Job: hold a mains fan behind the filter of a cabinet unit and lead all the air to it. Datum: unit's front face on the fan axis, y up, z inward, mm.

- Housing back at z 33, air opening 152 square. Four posts on the diagonals, 6.2 wide, radius 106 to 107.8, barbed outward to 108.6 at z 35. Six hooks 5 wide, at ±20 on the top and both sides, inner faces 85 from the axis, noses to 84.05.
- Six openings in the housing's back may leak unfiltered air and must stay shut off: two 14.6 x 5.2 at x ±29.5, y 83, and four 2.4 x 15.2 at x ±84.4, y ±69.
- Fan: 119 square, 38 thick, bore 114, holes on 104.8 square, 0.6 kg with guard. Its 3.5 screws reach 10 past its front. Its back may lie at z 100 at most.
- Terminal: 17 x 8 at x -43.5, y 64, three snap feet 3.3 square, pitch 5, for a 2 thick seat.

Hand assembly, UL 94 V-0, 60,000 a year.

The air must narrow from a 152 mm square to a 114 mm bore, and the fan has to sit far enough back for the whole opening to draw. A 45° flare with 2 mm walls narrows it to a 122 mm square between z 35 and the fan's seat at z 49, and the bore in the flat seat does the rest. The fan then ends at z 87, inside the limit.

I mould it in ABS V0 in an open-and-shut tool. The 2 mm plate has four windows that snap over the posts and recessed edges that go under the hooks, so it needs no screws.

Eight ribs on a low rim centre the fan with 0.2 mm play. Four blind bosses, 7 mm thick with 2.7 mm pilots 11.5 mm deep, take the screws' last 10 mm.

The terminal sits in a notch in the rim, on a seat with three 3.5 mm square holes for its feet. Beside it is a raised pad with three spare holes. The flat plate covers five of the six openings that may leak. The pad spans most of the sixth, at x -29.5, so a fence underneath shuts that off from the fan's suction.

The part in FreeCAD (millimetres):

```python
"""Fan carrier."""

import math
import FreeCAD as App
import Part
from FreeCAD import Vector

WALL = 2
DRAFT = 0.6
PLAY = 0.2
HALF = 101
RIB_T = 1.2
CATCH_X = 29.5
KEEPER_W = 14
TRAY, TRAY_Z = 87.5, 33
HOOK_X = 20
HOOK_Y = 85
HOOK_W = 5
EYE_R, EYE_W, EYE_H = 104.6, 11, 6.4
PLATE, PLATE_CORNER, PLATE_NOTCH, PLATE_Z = 86, 10, HOOK_Y - 0.15, TRAY_Z + WALL
DUCT, DUCT_BLEND, RIM, RIM_Z, SEAT_Z = 76, 12, 63, 51.5, 49
RELIEF_W, RIM_LUG_X = 27, 28
FINS, FIN_X, FIN_Y, FIN_PITCH = 3, -62.5, 64.5, 3.5
PAD_X, PAD_W, PAD_Z, PAD_HOLE_Y = -41, 34, 39, 77.3
FOOT_HOLE = 3.5
BOSS_D, PILOT_D, PILOT_L = 7, 2.7, 11.5
FAN = 119
FAN_HOLES = 104.8
FAN_BORE = 114
DEPTH = 93
POLES, POLE_X, POLE_PITCH, POLE_W, POLE_H = 3, -43.5, 5, 17, 8  # live, neutral and earth alike
POLE_Y = 64
ROOM = TRAY - WALL
SCREWS = [Vector(x, y, SEAT_Z) for x in (-FAN_HOLES / 2, FAN_HOLES / 2) for y in (-FAN_HOLES / 2, FAN_HOLES / 2)]
POLE_STEPS = [(i - (POLES - 1) / 2) * POLE_PITCH for i in range(POLES)]
FEET = [(POLE_X + step, POLE_Y) for step in POLE_STEPS]
Z = Vector(0, 0, 1)


def bar(outline, width):
    """A (y, z) outline drawn out to a width, centred on x."""
    points = [Vector(-width / 2, y, z) for y, z in outline]
    return Part.Face(Part.makePolygon(points + points[:1])).extrude(Vector(width, 0, 0))


def rectangle(w, h, x, y, z, r=0):
    """A wire round a w x h rectangle, with corners of radius r."""
    a, b = w / 2 - r, h / 2 - r
    corners = [Vector(x + a, y + b, z), Vector(x - a, y + b, z), Vector(x - a, y - b, z), Vector(x + a, y - b, z)]
    if not r:
        return Part.makePolygon(corners + corners[:1])
    arcs = [Part.makeCircle(r, c, Z, 90 * i, 90 * i + 90) for i, c in enumerate(corners)]
    edges = []
    for i, arc in enumerate(arcs):
        edges += [Part.makeLine(arcs[i - 1].Vertexes[-1].Point, arc.Vertexes[0].Point), arc]
    return Part.Wire(edges)


def block(w, h, z0, z1, x=0, y=0, r=0, draft=DRAFT):
    """A block that is w x h at z0 and narrows toward z1."""
    start = rectangle(w, h, x, y, z0, r)
    if not draft:
        return Part.Face(start).extrude(Vector(0, 0, z1 - z0))
    d = abs(z1 - z0) * math.tan(math.radians(draft))
    end = rectangle(w - 2 * d, h - 2 * d, x, y, z1, r - d if r else 0)
    return Part.makeLoft([start, end], True, True)


def octagon(half, corner, z0, z1):
    """A square plate with chamfered corners."""
    c = half - corner
    outline = [(half, -c), (half, c), (c, half), (-c, half), (-half, c), (-half, -c), (-c, -half), (c, -half)]
    points = [Vector(x, y, z0) for x, y in outline]
    return Part.Face(Part.makePolygon(points + points[:1])).extrude(Vector(0, 0, z1 - z0))


def funnel(inset):
    """The carrier's flared duct with its pad and the terminal's seat, solid, so far under the outer skin."""
    base, half = PLATE_Z - inset, DUCT - inset * math.tan(math.radians(22.5))
    body = block(2 * HALF, 2 * HALF, TRAY_Z - WALL, base, draft=0)
    body = body.fuse(block(2 * half, 2 * half, base, SEAT_Z - inset, r=half - RIM + 3, draft=45)).removeSplitter()
    foot = [
        e
        for e in body.Edges
        if abs(e.CenterOfMass.z - base) < 1e-4 and max(abs(e.CenterOfMass.x), abs(e.CenterOfMass.y)) < half + 1
    ]
    body = body.makeFillet(DUCT_BLEND + inset, foot)
    body = body.cut(block(PAD_W + 2 * inset, 30 + 2 * inset, RIM_Z, PAD_Z - inset, PAD_X, RIM + 14.9))
    body = body.fuse(block(PAD_W - 0.5 - 2 * inset, 26 - 2 * inset, base, PAD_Z - inset, PAD_X, PLATE - 13))
    body = body.removeSplitter()
    # The terminal's seat is level with the fan's and open to the duct
    seat = block(POLE_W + 1 - 1.5 * inset, POLE_H + 3 - 1.5 * inset, base, SEAT_Z - inset, POLE_X, POLE_Y - 1.5)
    return body.fuse(seat).removeSplitter()


rim = block(2 * RIM, 2 * RIM, SEAT_Z - WALL, RIM_Z, r=3)
lugs = [
    App.Placement(Vector(), App.Rotation(Z, a)) * App.Placement(Vector(x, RIM, 0), App.Rotation())
    for a in (0, 90, 180, 270)
    for x in (-RIM_LUG_X, RIM_LUG_X)
]
lug = block(6.4, 2.4, SEAT_Z - 3, RIM_Z + 1)
rim = rim.multiFuse([lug.transformed(p.toMatrix()) for p in lugs[1:]])  # the pad takes the place of the first
rim = rim.removeSplitter()
rim = rim.cut(block(2 * (RIM - WALL), 2 * (RIM - WALL), RIM_Z, SEAT_Z, r=1))
rim = rim.cut(block(POLE_W + 2 * PLAY, POLE_H, RIM_Z, SEAT_Z, POLE_X, POLE_Y))  # terminal's notch
edge = FAN / 2 + PLAY - RIM
# ribs that centre the fan over its bosses
rib = bar([(edge, SEAT_Z), (edge + 0.8, RIM_Z), (-1, RIM_Z), (-1, SEAT_Z)], RIB_T)
rim = rim.multiFuse([rib.transformed(p.toMatrix()) for p in lugs]).removeSplitter()

# under the pad, it shuts the housing's opening at x -29.5 off from the fan's suction
fence = block(KEEPER_W + 3.4, 12, PAD_Z - WALL, TRAY_Z, -CATCH_X, ROOM - 0.5)
fence = fence.cut(block(KEEPER_W + 0.8, 9.4, TRAY_Z, PAD_Z, -CATCH_X, ROOM - 0.5))
fence = fence.common(block(PAD_W - WALL, 20, TRAY_Z, PAD_Z, PAD_X, PLATE - 11, draft=0))

carrier = funnel(0).common(octagon(PLATE + 0.1, PLATE_CORNER, TRAY_Z, DEPTH))
carrier = carrier.fuse(rim).removeSplitter()
for k in range(FINS):  # fins beside the terminal
    place = App.Placement(Vector(FIN_X - k * FIN_PITCH, FIN_Y - k * FIN_PITCH, 0), App.Rotation(Z, 45))
    fin = block(1.4, 6, PAD_Z - 1, SEAT_Z + 1 - 2 * k)
    carrier = carrier.fuse(fin.transformed(place.toMatrix())).removeSplitter()
carrier = carrier.cut(funnel(WALL))
carrier = carrier.fuse(fence).removeSplitter()
carrier = carrier.cut(Part.makeCylinder(FAN_BORE / 2, 2 * WALL, Vector(0, 0, SEAT_Z - WALL)))
for p in SCREWS:  # blind bosses
    carrier = carrier.fuse(Part.makeCone(BOSS_D / 2 + 0.15, BOSS_D / 2, PILOT_L + 1.5, p, -Z)).removeSplitter()
    carrier = carrier.cut(Part.makeCone(PILOT_D / 2 + 0.06, PILOT_D / 2 - 0.06, PILOT_L, p, -Z))
    carrier = carrier.cut(Part.makeCone(PILOT_D / 2 + 0.5, PILOT_D / 2, 0.7, p, -Z))

holes = []
for a in (0, 90, 180, 270):
    eye = block(EYE_H, EYE_W, TRAY_Z, RIM_Z, EYE_R, draft=0)
    # its ends hang the carrier on the hooks
    notch = block(4, 2 * HOOK_X + HOOK_W + PLAY, TRAY_Z, RIM_Z, PLATE_NOTCH + 2, draft=0)
    relief = block(9, RELIEF_W, TRAY_Z, RIM_Z, PLATE_NOTCH + 2, draft=0)
    holes.append(eye.rotated(Vector(), Z, a + 45))
    holes.append(notch.rotated(Vector(), Z, a))
    holes.append(relief.rotated(Vector(), Z, a))
for step in POLE_STEPS:  # spare fixing holes
    holes.append(Part.makeCylinder(1.4, RIM_Z - TRAY_Z, Vector(PAD_X, PAD_HOLE_Y + step, TRAY_Z)))
for x, y in FEET:  # for the terminal's snap-in feet
    holes.append(block(FOOT_HOLE, FOOT_HOLE, TRAY_Z, RIM_Z, x, y, draft=0))
carrier = carrier.cut(holes[0].multiFuse(holes[1:]).removeSplitter())

result = carrier.removeSplitter()
Part.show(result)
```
